A quadcopter lands on four of these, one under each motor, often on damp grass. Use the point where the rotor axis meets the motor pad's underside as datum, x outward and z up along that axis, which leans 7° inward. The ground is 54.5 mm below, measured vertically.

The pad is 4 mm thick with an upright centre hole, 7.4 mm wide at the underside and centred there at x = −0.25. The motor above has a 7 mm bore, and your part must line the two up. In that bore a 3 mm shaft ends 1 mm above the motor's mounting face, and its 6 mm circlip sits 1.6 mm above it; both spin. A keyway in the pad, 7 × 2.6 mm and 1.4 mm deep, is upright too and centred at x = 5.3 at the underside. Four M3 × 10 screws come from below into the motor's 4 mm base: one pair 19 mm apart at 45° to x, the other 16 mm apart at 135°. Motor leads come down around x = −13, with 5.5 mm free between them.

Loads at the ground: 45 N upward, or 30 N across x. It should break before the airframe does, so it must be cheap; 80,000 a year.

It has to be cheap and may break, so I make it a flat blade in PA6-GF30, injection moulded and parted along its middle. One slide forms the top face with its holes. The blade is 5 mm thick at the top, which passes between the motor leads, and thins to 3.8 mm at the foot.

A 6.7 mm spigot, 5 mm long, passes the pad and enters the motor by 1 mm, so it centres both. It is cored to keep its wall thin and to clear the shaft, and its end stays 0.6 mm below the circlip. The key, 6 × 2.4 mm, allows one position only. The flange is 2.9 mm thick at the screws, so an M3 × 10 enters the motor by 10 − 2.9 − 4 = 3.1 mm.

The foot lands about 6 mm inboard of the pad's centre, so 45 N presses almost straight up into the flange. The sideways 30 N is worse. I estimate 57 MPa in the two struts beside the window and about 75 MPa in one corner, which needs a test.

The part in CadQuery (millimetres):

```python
"""Leg."""

import math
import cadquery as cq

CLEARANCE = 40  # ground to the underside of the airframe's middle
LEAN = 7  # the arms rise, and the rotor axes lean inward, by this angle
DRAFT = 1
LEAD_IN = 0.3
SIN, COS = math.sin(math.radians(LEAN)), math.cos(math.radians(LEAN))
PAD_T = 4
PAD_Z = 18.5
KEY = (6, 2.4, 1.2)
KEY_X = 5.5
LEG_T, FOOT_T = 5, 3.8  # the blade thins toward its foot
FOOT_X, FOOT_R = -12, 2.8
LEG_OUTER, LEG_INNER = [(15.8, -3.2), (8.7, -28)], [(-15.6, -3), (-9.8, -24)]  # upper end and middle of each curved edge
LEG_WINDOW = [(-9.4, -4.2), (12, -4.2), (4.6, -13.2), (-6.2, -19)]  # corners, with the middle of the curved side
LEG_SLIT = [(10.2, -11.6), (3, -18), (-6, -22.2), (-7.2, -44.5), (3.8, -29)]
FLANGE_T, FLANGE_R, FLANGE_DRAFT, FLANGE_ROOT = 2.9, 3.5, 0.6, (-5.8, 7)  # under all four motor screws
LEG_SPIGOT, LEG_SPIGOT_H, SPIGOT_CORE, M3_CLEAR = 6.7, PAD_T + 1, (3.8, 6), 3.3  # the spigot passes the pad and enters the motor's 7 mm bore
MOTOR_CROSS = {45: 19, 135: 16}  # direction from the arm: spacing of two M3 holes
FOOT_Z = -(CLEARANCE + PAD_Z - PAD_T * COS - FOOT_R + FOOT_X * SIN) / COS  # the foot stands on the floor


def on_circle(x, y, r, angle):
    return (x + r * math.cos(math.radians(angle)), y + r * math.sin(math.radians(angle)))


def post_side(width, height, angle=DRAFT):
    """Right side of a post's section: it narrows upward and ends in a lead-in."""
    angle = math.radians(angle)
    top = width / 2 - height * math.tan(angle)
    return [
        (width / 2, 0),
        (top + LEAD_IN * math.sin(angle), height - LEAD_IN * math.cos(angle)),
        (top - LEAD_IN, height),
    ]


def post_section(width, height):
    side = post_side(width, height)
    return [*side, *[(-x, z) for x, z in reversed(side)]]


def plug(d, top, depth):
    """Hangs from its outline and narrows downward."""
    end = d / 2 - depth * math.tan(math.radians(DRAFT))
    return cq.Solid.makeCone(d / 2, end, depth, cq.Vector(0, 0, top), cq.Vector(0, 0, -1))


def motor_holes():
    """The four holes of the motor's cross; the first two lie on +y."""
    return [on_circle(0, 0, side * spacing / 2, direction) for side in (1, -1) for direction, spacing in MOTOR_CROSS.items()]


def flange_under(y):
    """Height of the drafted underside of the leg's flange."""
    return -FLANGE_T - (motor_holes()[0][1] - abs(y)) * math.tan(math.radians(FLANGE_DRAFT))


def make_blade():
    """Two drafted halves, thickest in the middle plane."""
    heel, toe = (on_circle(FOOT_X, FOOT_Z, FOOT_R, angle) for angle in (-42, 160))

    # the outer edge runs on a little past the heel, into the foot
    edge = cq.Edge.makeThreePointArc(*(cq.Vector(*p) for p in (*LEG_OUTER, heel)))
    centre = edge.arcCenter()
    heel_angle = math.degrees(math.atan2(heel[1] - centre.y, heel[0] - centre.x))
    outer_end = on_circle(centre.x, centre.y, edge.radius(), heel_angle - 0.25)

    outer = (
        cq.Workplane("XZ")
        .moveTo(LEG_OUTER[0][0], 0)
        .lineTo(-3, 0)
        .lineTo(FOOT_X, FOOT_Z)
        .lineTo(*outer_end)
        .threePointArc(LEG_OUTER[1], LEG_OUTER[0])
        .close()
        .extrude(LEG_T / 2, taper=DRAFT)
    )
    inner = (
        cq.Workplane("XZ")
        .moveTo(2, 0)
        .lineTo(LEG_INNER[0][0], 0)
        .lineTo(*LEG_INNER[0])
        .threePointArc(LEG_INNER[1], toe)
        .threePointArc((FOOT_X, FOOT_Z - FOOT_R), on_circle(FOOT_X, FOOT_Z, FOOT_R, -20))
        .close()
        .extrude(LEG_T / 2, taper=DRAFT)
    )

    window = (
        cq.Sketch()
        .segment(LEG_WINDOW[1], LEG_WINDOW[0])
        .segment(LEG_WINDOW[0], LEG_WINDOW[3])
        .arc(LEG_WINDOW[3], LEG_WINDOW[2], LEG_WINDOW[1])
        .assemble()
        .vertices()
        .fillet(1.5)
        .reset()
    )
    slit = (
        cq.Sketch()
        .arc(*LEG_SLIT[:3])
        .segment(LEG_SLIT[2], LEG_SLIT[3])
        .arc(*LEG_SLIT[3:], LEG_SLIT[0])
        .assemble()
        .vertices()
        .fillet(0.7)
        .reset()
    )

    thinning = (
        cq.Workplane("YZ")
        .polyline([(-LEG_T / 2, 0), (LEG_T / 2 - FOOT_T, 2 * FOOT_Z), (-LEG_T, 2 * FOOT_Z), (-LEG_T, 0)])
        .close()
        .extrude(20, both=True)
    )

    half = outer.union(inner)
    for opening in (window, slit):
        half = half.cut(cq.Workplane("XZ").placeSketch(opening).extrude(LEG_T, taper=-DRAFT))
    half = half.cut(thinning)
    return half.union(half.mirror("XZ"))


def make_leg():
    flange_section = (
        cq.Workplane("YZ")
        .polyline([(1, flange_under(1)), (12, flange_under(12)), (12, FLANGE_T), (1, FLANGE_T)])
        .close()
        .extrude(20, both=True)
    )
    flange = (
        cq.Workplane("XY")
        .polyline([*[(x, 0) for x in FLANGE_ROOT], *motor_holes()[:2]])
        .close()
        .offset2D(FLANGE_R)
        .extrude(-2 * FLANGE_T)
        .intersect(flange_section)
    )
    spigot = (
        cq.Workplane("XZ")
        .polyline([(0, 0), *post_side(LEG_SPIGOT, LEG_SPIGOT_H, DRAFT / 2), (0, LEG_SPIGOT_H)])
        .close()
        .revolve(360, (0, 0, 0), (0, 1, 0))
    )
    key_across = (
        cq.Workplane("YZ", origin=(KEY_X, 0, 0))
        .polyline(post_section(KEY[1], KEY[2]))
        .close()
        .extrude(KEY[0], both=True)
    )
    key = (
        cq.Workplane("XZ", origin=(KEY_X, 0, 0))
        .polyline(post_section(KEY[0], KEY[2]))
        .close()
        .extrude(KEY[1], both=True)
        .intersect(key_across)
    )

    # the four screw holes and the coring of the spigot
    screw_hole = plug(M3_CLEAR + 0.1, 0, FLANGE_T + 1)
    screw_holes = cq.Workplane("XY").pushPoints(motor_holes()).eachpoint(lambda loc: screw_hole.moved(loc))
    core = plug(SPIGOT_CORE[0], LEG_SPIGOT_H, SPIGOT_CORE[1])

    return (
        make_blade()
        .union(flange)
        .union(flange.rotate((0, 0, 0), (0, 0, 1), 180))
        .union(spigot)  # centres leg and motor on the pad
        .union(key)  # the leg seats one way round only
        .cut(screw_holes)
        .cut(core)
    )


result = make_leg()
```
